Lid for an underwater sensor case that also sends and hears sound. Twelve a year. z = 0 is the box's rim, x along the case.
- Box: 170 x 100, corners 17; opening 155 x 84, corners 10. Its thin rim needs support against 10 m of water.
- Hinge pins, 4 across, at y = 54, z = 0; latch pins, 4 across, at y = -54, z = 6. Both lie along x, centred at x = ±43.5. The box's hinge eyes, 6 wide, stand at x = ±21 and ±66; the latches are 38 wide.
- Gasket: soft 3 mm cord.
- Looking up: camera 16 x 18 at (45, -10) behind a 28 x 3 window; emitter 8 x 10 at (44, 21) and photodiode at (-48, -2), behind 18 x 3 windows; pressure sensor 9 x 9 at (18, 20), standing 1 proud.
- Sound transducers on a foot at (-24, 0), leads through the lid.
- Centre: brass insert 13 x 9.5, M10 x 1, pulled up with 200 N. A plug with a flat head 16 x 2 and its own O-ring closes it, flush with the top.
- Two board frames: eight screws at x = ±12 and ±68, y = ±30, seats at z = 3.

So many ports and posts at twelve a year call for sintered PA12. The gasket's faces are then milled, the pin holes reamed, and the lid sealed and painted.

The lid is 20 high. Its roof is at least 5 thick over a room of 148.5 x 77.5, so 10 m of water bends it with about 0.6 x 0.1 x 77.5² / 5² = 14 MPa, about a third of sintered PA12's strength. Only round the bosses do the windows' seats leave 3, which the glued-in glass backs. A lip 3 thick reaches 5 into the box with 0.25 of play and props its rim.

The gasket's groove is 3.9 wide and 2.15 deep, which squeezes the cord by 28%. The hinge holes are 4.25, so the lid swings freely; the latch pins sit tight in 3.95.

Windows lie in seats 3 deep, over bosses that hold camera and emitter. The insert goes in from below against a 2.5 shoulder: 200 N shears it at 200 / (π x 13.2 x 2.5) = 1.9 MPa, so glue doesn't carry the pull. Eight posts with 2.3 holes take tapping screws. A 5 mm hole passes the transducers' leads.

The part in CadQuery (millimetres):

```python
"""Sound lid. Here z = 0 is the underside of the case; the box's rim, the brief's z = 0, is at SEAM_Z = 70."""

import cadquery as cq

CLEAR = {3: 3.4, 4: 4.5, 5: 5.5, 10: 10.4}
FLUSH_D = 16.5
FLUSH_L = 2
LEAD_HOLE = 5
LINK_BORE = 7
EMITTER_D = 8
NODE_BOARD_HOLES = [(x, y) for x in (-28, 28) for y in (-30, 30)]
NODE_L = 170
NODE_W = 100
NODE_H = 90
NODE_R = 17
SEAM_Z = 70
ROOM_HEAD = (155, 84, 10)
LIP_T, LIP_H, LIP_PLAY, LIP_LEAD = 3, 5, 0.25, 1  # the lid's lip props the box's rim against 10 m of water
RIBS = (-66, -21, 21, 66)
RIB_W = 6
LID_EDGE, LID_ROOF = 12, 84
CORD_GROOVE = (3.9, 2.15)
CORD_LINE = (163.5, 93.5, 13.75)
HINGE_Y = 54
HASP_Z = 76
KNUCKLE_R = 3.6
KNUCKLE_L = 38
PIN_D = 4
PIN_PLAY = 0.25
PIN_SEAT = PIN_D - 0.05  # reamed tight for the pins
KNUCKLE_X = (RIBS[2] + RIBS[3]) / 2
WINDOW_T, WINDOW_SEAT = 3, 0.2
CAMERA_AT, CAMERA_WINDOW, LAMP_AT, EYE_AT, SMALL_WINDOW = (45, -10), 28, (44, 21), (-48, -2), 18
PRESSURE_AT, PRESSURE_D, PRESSURE_L, SOUND_AT = (18, 20), 9, 8, (-24, 0)
CAMERA_D = 16
BOSS_Z = 76
STUB_D = 10
INSERT_D = 13
INSERT_L = 9.5
FRAME_X = 40
FRAME_TOP = 73


def rounded(size, z, height):
    """A level block with rounded corners: size is long, wide, corner radius."""
    length, width, radius = size
    return (
        cq.Workplane("XY", origin=(0, 0, z))
        .rect(length, width)
        .extrude(height)
        .edges("|Z")
        .fillet(radius)
    )


def bore(at, z, diameter, depth):
    """A cutter that goes down from z."""
    return cq.Workplane("XY", origin=(*at, z)).circle(diameter / 2).extrude(-depth)


def side_view(points, x, width):
    """An outline across the case, from (y, z) corners, with its thickness centred on x."""
    return cq.Workplane("YZ", origin=(x, 0, 0)).polyline(points).close().extrude(width / 2, both=True)


def along_case(x, y, z, radius, length):
    """A rod along the case, centred on the point."""
    return cq.Workplane("YZ", origin=(x, y, z)).circle(radius).extrude(length / 2, both=True)


FRAME_SCREWS = [(side * FRAME_X + x, y) for side in (-1, 1) for x, y in NODE_BOARD_HOLES]
WINDOWS = [(CAMERA_AT, CAMERA_WINDOW, CAMERA_D + 0.3), (LAMP_AT, SMALL_WINDOW, EMITTER_D + 0.3), (EYE_AT, SMALL_WINDOW, LINK_BORE)]  # place, glass, bore under it


def widened(size, by):
    """A rounded rectangle's size, larger by so much all round."""
    return size[0] + 2 * by, size[1] + 2 * by, size[2] + by


def cord_groove():
    outer = rounded(widened(CORD_LINE, CORD_GROOVE[0] / 2), SEAM_Z, CORD_GROOVE[1])
    inner = rounded(widened(CORD_LINE, -CORD_GROOVE[0] / 2), SEAM_Z, CORD_GROOVE[1])
    return outer.cut(inner)


sound = True

edge, top = NODE_W / 2, NODE_H - 1
lid = rounded((NODE_L, NODE_W, NODE_R), SEAM_Z, top - SEAM_Z).faces(">Z").edges().fillet(LID_EDGE)
lid = lid.union(rounded((NODE_L - 2 * LID_EDGE - 14, NODE_W - 2 * LID_EDGE - 4, 5), top, NODE_H - top))

for x in RIBS:
    rib = (
        cq.Workplane("XY", origin=(x, 0, SEAM_Z))
        .box(RIB_W, NODE_W + 1.6, NODE_H - SEAM_Z, centered=(True, True, False))
        .edges("|X and >Z")
        .fillet(LID_EDGE)
        .cut(cq.Workplane("XY", origin=(x, edge + 1, SEAM_Z)).box(RIB_W, 4, 10))
    )
    lid = lid.union(rib)
    lid = lid.union(side_view([(-edge + 3, HASP_Z - KNUCKLE_R - 1.5), (-HINGE_Y, HASP_Z - KNUCKLE_R), (-HINGE_Y, HASP_Z + KNUCKLE_R), (-edge + 4, HASP_Z + 8)], x, RIB_W))
    lid = lid.union(along_case(x, -HINGE_Y, HASP_Z, KNUCKLE_R, RIB_W))

for x in (-KNUCKLE_X, KNUCKLE_X):
    lid = lid.union(side_view([(edge - 3, SEAM_Z), (HINGE_Y + KNUCKLE_R, SEAM_Z), (HINGE_Y + 2, SEAM_Z + KNUCKLE_R), (edge - 3, SEAM_Z + 12)], x, KNUCKLE_L))
    lid = lid.union(along_case(x, HINGE_Y, SEAM_Z, KNUCKLE_R, KNUCKLE_L))

lip = rounded(widened(ROOM_HEAD, -LIP_PLAY), SEAM_Z - LIP_H, LIP_H).faces("<Z").edges().chamfer(LIP_LEAD)
room = (
    rounded(widened(ROOM_HEAD, -LIP_PLAY - LIP_T), SEAM_Z - LIP_H, LID_ROOF - SEAM_Z + LIP_H)
    .faces(">Z")
    .edges()
    .fillet(5)
)
lid = lid.union(lip).cut(room).cut(cord_groove())

for at, d in [*((at, hole + 5) for at, glass, hole in WINDOWS), ((0, 0), INSERT_D + 6), (PRESSURE_AT, PRESSURE_D + 5)]:
    lid = lid.union(cq.Workplane("XY", origin=(*at, BOSS_Z)).circle(d / 2).extrude(LID_ROOF - BOSS_Z + 1))

frame_screws = cq.Workplane("XY", origin=(0, 0, FRAME_TOP)).pushPoints(FRAME_SCREWS)
lid = lid.union(frame_screws.circle(4).extrude(LID_ROOF - FRAME_TOP + 1))
lid = lid.cut(frame_screws.circle(2.3 / 2).extrude(10))

for at, glass, hole in WINDOWS:
    lid = lid.cut(bore(at, NODE_H, glass + 2 * WINDOW_SEAT, WINDOW_T))
    lid = lid.cut(bore(at, NODE_H, hole, NODE_H - BOSS_Z))

lid = lid.cut(bore(PRESSURE_AT, NODE_H, PRESSURE_D + 0.3, PRESSURE_L))
lid = lid.cut(bore(PRESSURE_AT, NODE_H, LEAD_HOLE, NODE_H - BOSS_Z))

lid = lid.cut(bore((0, 0), NODE_H, FLUSH_D, FLUSH_L))
lid = lid.cut(bore((0, 0), NODE_H, CLEAR[STUB_D], NODE_H - BOSS_Z))
lid = lid.cut(bore((0, 0), BOSS_Z + INSERT_L, INSERT_D + 0.2, INSERT_L))

lid = lid.cut(along_case(0, HINGE_Y, SEAM_Z, (PIN_D + PIN_PLAY) / 2, NODE_L))
lid = lid.cut(along_case(0, -HINGE_Y, HASP_Z, PIN_SEAT / 2, NODE_L))

if sound:
    lid = lid.cut(bore(SOUND_AT, NODE_H, LEAD_HOLE, NODE_H - LID_ROOF))

result = lid
```
